Touch keys on a gripper are sensed through its closed plastic wall. Each key needs a conductor glued behind it.

- The wall is 2.1 thick, with an inner radius of 29.1 at the key's middle.
- Each key is a rounded triangle, 11 high and about 10 wide as seen from the front, centred 28° to one side of the front. The two keys are mirror images.
- A shelf under the conductor and a stop at one side place it. The shelf lies 6.6 below the key's middle.
- One lead of 0.8 diameter is soldered on and leaves upward.
- Parts lowered past the wall leave about 0.6 mm for the conductor. At its middle, a gap in their rim about 4 wide and 1.2 deep leaves about 1.8 mm for the lead and its solder.
- Two per gripper, 3,000 a year.

The conductor has to cover the whole key and lie close to the wall, since an air gap weakens the signal. I cut it from 0.3 copper sheet by laser and roll it to the wall's radius. At that thickness it keeps its curve while the glue sets, and it stays inside the 0.6 mm of room.

A square of 13 x 13 covers the triangle with 0.9 to spare above and below. It is symmetrical about its upright centre line, so one piece serves both keys.

A tab of 3 x 3 stands on the top edge. It takes the solder and the lead outside the sensing area and points the way the lead goes. Sheet and lead together stand 1.1 off the wall, so the tab is in the middle, where the gap lets them by. The straight lower edge sits on the shelf and a straight side meets the stop.

CAD program (CadQuery, mm):

```python
"""Key electrode."""

from math import cos, degrees, radians, sin, tan
import cadquery as cq

BODY_R = 31.5
SHELL_TOP = 49.9
WALL = 2.1
DRAFT = 0.6
SLOPE = tan(radians(DRAFT))
KEY_Z = 25.3
ELECTRODE_W = 13
ELECTRODE_H = 13
ELECTRODE_TAB = 3
FOIL_T = 0.3


def polar(r, angle):
    return (r * cos(radians(angle)), r * sin(radians(angle)))


def shell_r(z):
    """The shell's outer radius at a height."""
    return BODY_R - (SHELL_TOP - z) * SLOPE


def wall_patch(width, height, z):
    """A foil curved to the inside of the shell; its origin is the middle of its outer face."""
    r = shell_r(z) - WALL
    half = degrees(width / 2 / (r - FOIL_T / 2))
    return (
        cq.Workplane("XY", origin=(-r, 0, -height / 2))
        .moveTo(*polar(r - FOIL_T, -half))
        .lineTo(*polar(r, -half))
        .threePointArc((r, 0), polar(r, half))
        .lineTo(*polar(r - FOIL_T, half))
        .threePointArc((r - FOIL_T, 0), polar(r - FOIL_T, -half))
        .close()
        .extrude(height)
    )


electrode = wall_patch(ELECTRODE_W, ELECTRODE_H, KEY_Z).union(
    wall_patch(ELECTRODE_TAB, ELECTRODE_TAB, KEY_Z).translate(
        (0, 0, (ELECTRODE_H + ELECTRODE_TAB) / 2)
    )
)

result = electrode
```
